Datum: a robot's upright turning axis, at the top end of its fixed cable tube; x forward, y to the far side, z up.
- Job: closes the tube, turns with the turret by ±170°, and splits the harness, which must rise freely to z 66.
- Tube: 60 mm outside, 50.8 bore, outer edge coned 2 mm over 5.5. No contact allowed.
- Turret: a 64 mm bore round the tube, widening at 15° from z 4 to its mouth at z 7, to be sealed with a 2 mm O-ring; two M6 threads at x 39 and 61, z 43, in a face at y −25 looking to +y.
- Keep 86 mm from the line x 100, z 151 (a motor). Clear the turret's wall at y −35, and an upright motor on x −74, y 95, 124 mm square, turned 14° from x toward y, which reaches up to z 168.
- Leads sit in slit square grommets, 12 thick. To the rear: one 36 mm, two 18 mm. To the far side: two 18 mm. Any lead must be replaceable alone.
- A 68 × 60 mm lid with four M3 screws closes it.
- Splash, warm grease; 400 yearly.

A sealed spigot, a bent duct and a box with five cable entries in one piece would need a mould with several slides. At 400 a year I print it in PA12 powder, with 3 mm walls.

The spigot is 63.8 mm across and stays 1 mm clear of the tube's cone. Its O-ring groove lies just above the tube's end, where the bore narrows and 4 mm of wall remain behind the groove.

Above the straight rise, the front slopes back and passes the motor's line at 88 mm. The box keeps 4 mm from the wall and 4 from the upright motor. The box tilts 20° to the rear, so the leads on that side leave falling. Two 18 mm grommets stacked are as high as one of 36. That sets the depth: 36 plus a 3 mm floor. All of them drop in from the rim, so a lead comes out once the lid and any grommet above it are off.

Nylon creeps under a screw, so each hole in the 8 mm ear takes a steel sleeve that bears the M6 preload.

CAD program (CadQuery, mm):

```python
"""Cable hood. Closes the J1 cable tube, and carries the length in which the wires twist on up the axis. z = 0 lies 309 below the tube's top end"""

import cadquery as cq

UP = (0, 0, 1)
AFT = (-1, 0, 0)
FAR = (0, 1, 0)
LEAD = 0.5  # lead-in chamfer
CORD_GROOVE = (2.8, 1.5)
TUBE_SEAL = (60, 80, 8)
SEAL_CONE = (2, 5.5)  # DIN 3760 lead-in for a lip: off the radius, and its length
TUBE_BORE = 50.8
TUBE_TOP = 309
TUBE_PASSAGE = 64
CONDUIT_D = 30
BRANCH_D, J2_BRANCH_D, LEAD_D, DUCT_WALL = 11.6, 12.9, 5.8, 3  # bores for the branches' conduits and sleeves, and the duct's wall thickness
GROMMETS = {"Conduit grommet": (36, CONDUIT_D), "Branch grommet": (18, BRANCH_D), "J2 grommet": (18, J2_BRANCH_D), "Lead grommet": (18, LEAD_D)}  # square and bore
GROMMET_T, GROMMET_LIP = 12, 2
DUCT_BOX = (68, 60, 39)
DUCT_SCREWS = [(x, y) for x in (-14, 30) for y in (-26, 26)]
DUCT_INSERT = (3, 4, 6)
HOOD_Z, HOOD_W, HOOD_EDGE, HOOD_EAR, HOOD_SCREWS = (308, 317, 326), 56, 8, (50, -25, 352), 22  # spigot, deck and shoulder
HOOD_OUTLINE, HOOD_RIM, HOOD_TILT = [(26, 405), (3, 468), (-46, 450), (-37, 420), (-26, 396)], (-32, -1, 466), 20  # x, z
HOOD_WAYS = {  # grommet, the wall that it sits in, its place along that wall, and its depth under the rim
    "m1": ("Branch grommet", AFT, -19, 27), "m2": ("J2 grommet", FAR, 13, 27), "arm": ("Conduit grommet", AFT, 10, 18), "e1": ("Lead grommet", AFT, -19, 9), "e2": ("Lead grommet", FAR, 13, 9)}


def turned(profile):
    """A body of revolution about z, through (radius, height) points."""
    return cq.Workplane("XZ").polyline(profile).close().revolve(360, (0, 0, 0), (0, 1, 0))


def cord_groove(d, z):
    """An O-ring groove in a pilot."""
    inner, outer = d / 2 - CORD_GROOVE[1], d / 2 + 1
    low, high = z - CORD_GROOVE[0] / 2, z + CORD_GROOVE[0] / 2
    return turned([(inner, low), (outer, low), (outer, high), (inner, high)])


def pad(at, size, height, across=(1, 0, 0)):
    """A rounded rectangular pad whose top lies at the point. size: width, height and corner radius."""
    return (
        cq.Workplane(cq.Plane(origin=at, xDir=across, normal=UP))
        .rect(size[0], size[1])
        .extrude(-height)
        .edges("|Z")
        .fillet(size[2])
    )


DUCT_EAR_T = 8
LIMITER_HOLE = 9.3
HOOD_CORD_Z = HOOD_Z[0] + 3.5
HOOD_GAP = 1  # between the hood's spigot and the end of the cable tube, round which it turns
HOOD_BOX = cq.Location(cq.Vector(*HOOD_RIM), cq.Vector(0, 1, 0), -HOOD_TILT)


def duct_box(inset):
    """z = 0 is the rim."""
    length, width, depth = DUCT_BOX
    return pad((0, 0, 0), (length - 2 * inset, width - 2 * inset, GROMMET_LIP), depth - inset)


def add_frames(body, ways, at):
    """The frames into which the grommets drop from the rim, and the bosses for the lid's screws."""
    screws = cq.Workplane("XY").pushPoints(DUCT_SCREWS)
    frames = [screws.circle(DUCT_INSERT[1] - 0.2).extrude(-2 * DUCT_INSERT[2])]
    slots = [cq.Workplane("XY").pushPoints(DUCT_SCREWS).circle(DUCT_INSERT[1] / 2).extrude(-(DUCT_INSERT[2] + 2))]
    walls = [(size - GROMMET_T) / 2 - GROMMET_LIP for size in DUCT_BOX[:2]]
    for grommet, out, along, depth in ways.values():
        top = (out[0] * walls[0] or along, out[1] * walls[1] or along, 0)
        size, lips = GROMMETS[grommet][0], 2 * GROMMET_LIP
        frames.append(pad(top, (GROMMET_T + lips, size + lips, GROMMET_LIP), DUCT_BOX[2], out))
        slots.append(pad(top, (GROMMET_T, size, LEAD), depth + size / 2, out))
        slots.append(pad(top, (GROMMET_T + lips + 1, size - lips, 0.2), depth + size / 2 - GROMMET_LIP, out))
    for frame in frames:
        body = body.union(frame.val().moved(at))
    for slot in slots:
        body = body.cut(slot.val().moved(at))
    return body


def hood_body(inset):
    points = HOOD_OUTLINE + [(x, HOOD_Z[2]) for x, _ in (HOOD_OUTLINE[-1], HOOD_OUTLINE[0])]
    face = cq.Face.makeFromWires(cq.Wire.makePolygon([cq.Vector(x, 0, z) for x, z in points], close=True))
    outline = cq.Workplane("XZ").add(face.fillet2D(HOOD_EDGE + 1, face.Vertices()).outerWire()).toPending()
    if inset:
        outline = outline.offset2D(-inset)
    return outline.extrude(HOOD_W / 2 - inset, both=True).faces("|Y").edges().fillet(HOOD_EDGE - inset)


(foot, deck, shoulder), r, neck = HOOD_Z, TUBE_PASSAGE / 2 - 0.1, HOOD_OUTLINE[0][0] - 1
skirt = [(TUBE_SEAL[0] / 2 + HOOD_GAP - SEAL_CONE[0] * (1 - (TUBE_TOP - z) / SEAL_CONE[1]), z) for z in (foot, TUBE_TOP + HOOD_GAP)]
spigot = turned([(0, foot), (r - LEAD, foot), (r, foot + LEAD), (r, deck + 3), (neck, shoulder + HOOD_EDGE + 4), (0, shoulder + HOOD_EDGE + 4)])
passage = turned([(0, foot), *skirt, (TUBE_BORE / 2 + 1, TUBE_TOP + HOOD_GAP), (neck - DUCT_WALL, shoulder + HOOD_EDGE + 4), (0, shoulder + HOOD_EDGE + 4)])
ear = (
    cq.Workplane("XZ", origin=(HOOD_EAR[0] - 6, HOOD_EAR[1], HOOD_EAR[2]))
    .rect(56, 24)
    .extrude(-DUCT_EAR_T)
    .edges("|Y")
    .fillet(4)
)
limiters = (
    cq.Workplane("XZ", origin=HOOD_EAR)
    .rarray(HOOD_SCREWS, 1, 2, 1)
    .circle(LIMITER_HOLE / 2)
    .extrude(-DUCT_EAR_T)
)

hood = (
    hood_body(0)
    .union(duct_box(0).val().moved(HOOD_BOX))
    .union(spigot)
    .union(ear)
    .cut(hood_body(DUCT_WALL))
    .cut(duct_box(DUCT_WALL).val().moved(HOOD_BOX))
    .cut(passage)
    .cut(cord_groove(TUBE_PASSAGE, HOOD_CORD_Z))
)
hood = add_frames(hood, HOOD_WAYS, HOOD_BOX)

result = hood.cut(limiters)
```
